This part closes the underside of an outdoor drone's cast frame. Datum: on its underside, midway between the four side fixing screws, Y to the nose, Z up, mm.

- The frame's 2 mm skirt ends at Z 6.8. Right half of its outline: (38.3, -121.1), (69.9, -86), (69.9, 85.5), (48.7, 122.3), (41.1, 153.9). A foam gasket there closes to 0.8.
- Frame columns end at Z 5. Six take M3 cap screws that hold this part, heads flush: (±32.5, -108), (±56, ±62).
- Eight more take M3 screws for a payload and a bracket pressed against the underside: (±59, ±42), (±24, 126), (±24, 141). The payload weighs 2.7 kg.
- Cameras with 6.8 barrels look down at (0, ±45), a range sensor with two 9.6 barrels at (±6.5, -22). A 12 mm lamp lens sits at (0, 10). A foam seal on the sensors' carrier fits closely round the barrels and closes to 0.8 against this part's floor.
- IP45; 20,000 a year.

The part is a shallow tray that must seal, locate itself and pass screw loads without bending. I mould it in PC-ABS with 2 mm walls, in a straight-pull tool.

The rim stops at 6 mm, which leaves the gasket its 0.8 mm. Inside it a lip 1.2 mm thick rises 2 mm above the rim and enters the skirt by 1.2 mm with 0.2 mm of clearance, so it centres the tray and keeps the gasket on the rim.

At the six fixing screws the floor forms cups up to the columns. Their pockets are 3 mm deep, the height of an M3 head, and leave 2 mm under it. At the eight mounting screws there are solid posts 7.4 mm across with 3.6 mm holes. They also end at 5 mm, so the screws squeeze them against the frame's columns and do not bend the floor.

Camera and range windows are 1.6 mm larger than the barrels; the carrier's foam seal, pressed on the floor round them, closes the gap. The lamp's hole is 12.3 mm, a close fit for bonding the lens.

The part in CadQuery (millimetres):

```python
"""Belly."""

from math import cos, radians, sin, tan
import cadquery as cq

SIDES = (1, -1)
WALL = 2
DRAFT = 1
PLAY = 0.3
GASKET_GAP = 0.8
LIP_T = 1.2
LIP_H = 2
WINDOW_PLAY = 1.6
M3_CLEAR = 3.4
BELLY_RIM = 6
DECK_Z = 44
FRAME_RIM = BELLY_RIM + GASKET_GAP
DIHEDRAL = 6
FRONT_SWEEP = 30
REAR_SWEEP = 42
HULL_HALF, FLANK_HALF, REAR_FACET, FRONT_FACET, NOSE = 66, 84.5, 44, 42, (38, 150)
HULL_PLAN = [(HULL_HALF - REAR_FACET * sin(radians(REAR_SWEEP)), -FLANK_HALF - REAR_FACET * cos(radians(REAR_SWEEP))),
             (HULL_HALF, -FLANK_HALF), (HULL_HALF, FLANK_HALF),
             (HULL_HALF - FRONT_FACET * sin(radians(FRONT_SWEEP)), FLANK_HALF + FRONT_FACET * cos(radians(FRONT_SWEEP))), NOSE]
HULL_CORNER = 4
BELLY_SLOPE = 4
CAMERA_D = 6.8
RANGER_D = 9.6
RANGER_PITCH = 13
STEREO_BASE = 90
BEACON_Y = 10
RANGER_Y = -22
LENS_D = 12
BELLY_SCREWS, BRACKET_SCREWS, BELLY_CUP = [(32.5, -108), (56, -62), (56, 62)], [(24, 126), (24, 141)], 5
PAYLOAD_SCREWS = [(59, -42), (59, 42)]  # a payload's mount round the centre of mass: four M3, 118 by 84


def both(half):
    """A right half and its mirror image, as one anticlockwise outline."""
    return [*half, *[(-x, y) for x, y in reversed(half)]]


def lean(height, angle=DRAFT):
    return height * tan(radians(angle))


def inset(points, by):
    """An anticlockwise outline with each side moved inward."""
    moved = []
    for before, corner, after in zip([points[-1], *points], points, [*points[1:], points[0]]):
        a, b = [cq.Vector(p[1] - q[1], q[0] - p[0]).normalized() for p, q in ((before, corner), (corner, after))]
        shift = (a + b) * (by / (1 + a.dot(b)))
        moved.append((corner[0] + shift.x, corner[1] + shift.y))
    return moved


def outline(points, z, by, corner):
    moved = inset(points, by)
    sketch = cq.Sketch().polygon([*moved, moved[0]]).vertices().fillet(max(corner - by, 0.4)).reset()
    return sketch.moved(cq.Location((0, 0, z)))


def tiers(points, levels, corner):
    """A body through one outline at several (height, inset) levels."""
    return cq.Workplane("XY").placeSketch(*[outline(points, z, by, corner) for z, by in levels]).loft(ruled=True)


def peg(points, diameter, height, draft, z=0):
    return cq.Workplane("XY", origin=(0, 0, z)).pushPoints(points).circle(diameter / 2).extrude(height, taper=draft)


RIM_FLARE = -lean(DECK_Z - FRAME_RIM, DIHEDRAL)
SENSOR_HOLES = [*[(0, side * STEREO_BASE / 2, CAMERA_D) for side in SIDES], *[(side * RANGER_PITCH / 2, RANGER_Y, RANGER_D) for side in SIDES]]
LID_WINDOWS = [*[(x, y, d + WINDOW_PLAY) for x, y, d in SENSOR_HOLES], (0, BEACON_Y, LENS_D + PLAY)]
MOUNT_SCREWS = BRACKET_SCREWS + PAYLOAD_SCREWS


def lid_lip(half, flare, root, rim):
    """Locates a lid in its housing and keeps the gasket on the rim"""
    way = 1 if rim > root else -1
    tip, face = rim + way * LIP_H, flare + WALL + 0.2
    return (
        tiers(both(half), [(root, face - 0.7), (rim, face - 0.7)], HULL_CORNER)
        .union(tiers(both(half), [(rim, face), (tip, face + 0.15)], HULL_CORNER))
        .cut(tiers(both(half), [(root, face + LIP_T + 0.1), (tip, face + LIP_T)], HULL_CORNER))
    )


belly = (
    tiers(both(HULL_PLAN), [(0, RIM_FLARE + BELLY_SLOPE), (BELLY_SLOPE, RIM_FLARE + 0.05), (BELLY_RIM, RIM_FLARE)], HULL_CORNER)
    .cut(tiers(both(HULL_PLAN), [(WALL, RIM_FLARE + BELLY_SLOPE + 0.8), (BELLY_SLOPE + 0.8, RIM_FLARE + WALL + 0.1), (BELLY_RIM, RIM_FLARE + WALL)],
               HULL_CORNER))
    .union(lid_lip(HULL_PLAN, RIM_FLARE, BELLY_RIM - 3, BELLY_RIM))
    .union(peg(both(BELLY_SCREWS), 10.4, BELLY_CUP - WALL, 2, z=WALL))
    .cut(peg(both(BELLY_SCREWS), 6.6, BELLY_CUP - WALL, 2))
    .union(peg(both(MOUNT_SCREWS), 7.4, BELLY_CUP - WALL, 2, z=WALL))
    .cut(peg(both(BELLY_SCREWS + MOUNT_SCREWS), M3_CLEAR + 0.2, BELLY_CUP, DRAFT))
)
# windows of the downward sensors
for x, y, diameter in LID_WINDOWS:
    belly = belly.cut(peg([(x, y)], diameter, WALL, -2))

result = belly
```
